The outer arm of a SCARA robot needs a housing over its motors and leads, 600 a year, for dry rooms at 0 to 45 °C. It carries no load but must resist fire, and lifts straight up for service.

Datum: elbow axis, deck z = 0, x toward the nose. The deck's edge is round behind, radius 72 about x = 9, parallel to x = 130, and narrows to radius 56 about x = 275. M4 threads: (242, ±52) and (-16.5, ±55).

The tallest motor ends at z = 141 and x = 123; its plug reaches x = 141 with its top at z = 136.5.

A fixed panel, top at z = 150, must lie flush in the roof and stay when the cover lifts. It has a radius of 45.5 about x = 9 and runs forward, 91 wide, to x = 86, with corners of radius 10. A Ø34 conduit with a Ø46 fitting rises from it on the elbow axis.

At x = 275 a shaft with a Ø42 collar travels down to z = 45 and out above the cover.

A deep shell with hollows for the screws and a tube at the nose suits injection moulding. Thermoforming would thin the deep corners and leave the openings to be trimmed. The material is flame-retardant ABS, 3 mm thick throughout, but for 2.85 mm on the leaning shoulders, so that it cools evenly.

Everything draws upward: the flanks have 3° of draft, the screw flutes 1.5° and the nose sleeve 0.6°.

The roof's inside is at z = 147, 6 mm over the tallest motor. It stays level to x = 115, then rounds over into a fall of 21.5° to the nose, which leaves 5 mm over the motor's front edge. That still clears the motor's plug by about 3 mm.

The window follows the fixed panel with a gap of 0.8 mm. The sleeve's bore is 43.8 mm at the top, so the collar sinks in with 0.9 mm all round.

Four open flutes lead a screwdriver down to 4.8 mm holes at the foot. The cover stands about 4 mm inside the deck's edge.

The model, in CadQuery:

```python
"""Cover. The elbow axis is at x = y = 0 and the deck at z = 289; x points away from the nose, against the brief's."""

import math
import cadquery as cq

OUTER_LINK = 275
REAR_X, REAR_R, WAIST_X, NOSE_R, OUTER_DRAFT = -9, 68, -130, 52, 3
DECK_Z = 289
COVER_TOP, COVER_WALL, COVER_KNEE, COVER_SLOPE, COVER_EDGE = 439, 3, -124, 21.5, 5
CREASE_Z, CREASE_LEAN, SLEEVE_TOP, NOSE_SLEEVE = 410, 18, 417, 49.8
FLUTES = [(x, side * y, side * way, flare) for x, y, way, flare in ((-242, 52, 91, 26), (16.5, 55, 65, 18)) for side in (-1, 1)]  # screw, the way it opens, how wide
COVER_SCREWS = [flute[:2] for flute in FLUTES]
FLUTE_R, FLUTE_DRAFT, FLUTE_EDGE, COVER_HOLE = 7.5, 1.5, 2, 4.8
PANEL_FRONT, PANEL_R, PANEL_CORNER, PANEL_GAP = -86, 45.5, 10, 0.8


def tan(angle):
    return math.tan(math.radians(angle))


def polar(r, angle, centre=(0, 0)):
    return centre[0] + r * math.cos(math.radians(angle)), centre[1] + r * math.sin(math.radians(angle))


def outer_plan(grow=0):
    """Round behind, parallel to the waist, then a long arc in to the round nose."""
    run, drop = OUTER_LINK + WAIST_X, REAR_R - NOSE_R
    flank = NOSE_R + (run ** 2 + drop ** 2) / (2 * drop)
    turn = math.degrees(math.asin(run / (flank - NOSE_R)))
    r, centre = REAR_R + grow, (WAIST_X, REAR_R - flank)
    (mx, my), (x, y) = (polar(flank + grow, 90 + a, centre) for a in (turn / 2, turn))
    return (
        cq.Workplane("XY", origin=(0, 0, DECK_Z))
        .moveTo(REAR_X, -r)
        .threePointArc((REAR_X + r, 0), (REAR_X, r))
        .lineTo(WAIST_X, r)
        .threePointArc((mx, my), (x, y))
        .threePointArc((-OUTER_LINK - NOSE_R - grow, 0), (x, -y))
        .threePointArc((mx, -my), (WAIST_X, -r))
        .close()
    )


def panel_plan(grow=0):
    r, front, corner = PANEL_R + grow, PANEL_FRONT - grow, PANEL_CORNER + grow
    return (
        cq.Workplane("XY", origin=(0, 0, COVER_TOP - COVER_WALL))
        .moveTo(REAR_X, -r)
        .threePointArc((REAR_X + r, 0), (REAR_X, r))
        .lineTo(front + corner, r)
        .tangentArcPoint((front, r - corner), relative=False)
        .lineTo(front, corner - r)
        .tangentArcPoint((front + corner, -r), relative=False)
        .close()
    )


def flute(x, y, way, flare, inset):
    """The hollow over a cover screw, which widens upward."""
    z0, z1 = DECK_Z + COVER_WALL - 2 * inset, COVER_TOP + 1
    r = FLUTE_R + inset + (z1 - DECK_Z - COVER_WALL) * tan(FLUTE_DRAFT)
    a, b = (polar(r, way + side * (90 + flare), (x, y)) for side in (-1, 1))
    return (
        cq.Workplane("XY", origin=(0, 0, z1))
        .moveTo(*b)
        .threePointArc(polar(r, way + 180, (x, y)), a)
        .lineTo(*polar(30, way - flare, a))
        .lineTo(*polar(30, way + flare, b))
        .close()
        .extrude(z0 - z1, taper=FLUTE_DRAFT)
    )


def beside_flute(edge):
    """Whether an edge is one of the upright ones where a flute opens through the side."""
    if edge.Length() <= 40 or abs(edge.tangentAt(0.5).z) <= 0.9:
        return False
    middle = edge.positionAt(0.5)
    return any(
        1.3 * FLUTE_R < math.dist((middle.x, middle.y), at) < 3 * FLUTE_R and abs(middle.y) > abs(at[1]) - 3
        for at in COVER_SCREWS
    )


def cover_body(inset=0):
    """The cover's outside, or with its wall as inset the room inside."""
    top = COVER_TOP - inset
    knee = COVER_KNEE + inset * tan(COVER_SLOPE / 2)
    crease = REAR_R - inset - (CREASE_Z - DECK_Z) * tan(OUTER_DRAFT)
    bend = (50 - inset) * tan(COVER_SLOPE / 2)

    side_view = (
        cq.Workplane("XZ", origin=(0, 100, 0))
        .moveTo(100, DECK_Z - 1)
        .lineTo(100, top)
        .lineTo(knee + bend, top)
        .tangentArcPoint(polar(bend, 180 + COVER_SLOPE, (knee, top)), relative=False)
        .lineTo(knee - 220, top - 220 * tan(COVER_SLOPE))
        .lineTo(knee - 220, DECK_Z - 1)
        .close()
        .extrude(200)
    )

    # the shoulders lean in
    low, high = crease + 20 * tan(CREASE_LEAN), crease - 40 * tan(CREASE_LEAN)
    shoulders = (
        cq.Workplane("YZ", origin=(-400, 0, 0))
        .polyline([(-low, DECK_Z - 1), (low, DECK_Z - 1), (low, CREASE_Z - 20), (high, CREASE_Z + 40), (-high, CREASE_Z + 40), (-low, CREASE_Z - 20)])
        .close()
        .extrude(800)
    )

    body = (
        outer_plan(-inset)
        .extrude(COVER_TOP + 5 - DECK_Z, taper=OUTER_DRAFT)
        .intersect(side_view)
        .intersect(shoulders)
    )
    # the rim of the roof, without the lines across it at the knee
    body = body.faces().filter(lambda f: f.normalAt().z > 0.8).edges("not |Y").fillet(COVER_EDGE - inset)
    for place in FLUTES:
        body = body.cut(flute(*place, inset))
    if not inset:
        body = body.edges().filter(beside_flute).fillet(FLUTE_EDGE)

    r = NOSE_SLEEVE / 2 - inset
    sleeve = cq.Solid.makeCone(r + 70 * tan(0.6), r, 70, pnt=cq.Vector(-OUTER_LINK, 0, SLEEVE_TOP - 70))
    return body.union(sleeve)


def cover_room():
    """The inside, with the window that passes the user panel and the conduit."""
    window = panel_plan(PANEL_GAP).extrude(COVER_WALL, taper=1)
    holes = (
        cq.Workplane("XY", origin=(0, 0, DECK_Z))
        .pushPoints(COVER_SCREWS)
        .circle(COVER_HOLE / 2)
        .extrude(COVER_WALL)
    )
    return cover_body(COVER_WALL).union(window).union(holes)


result = cover_body().cut(cover_room())
```
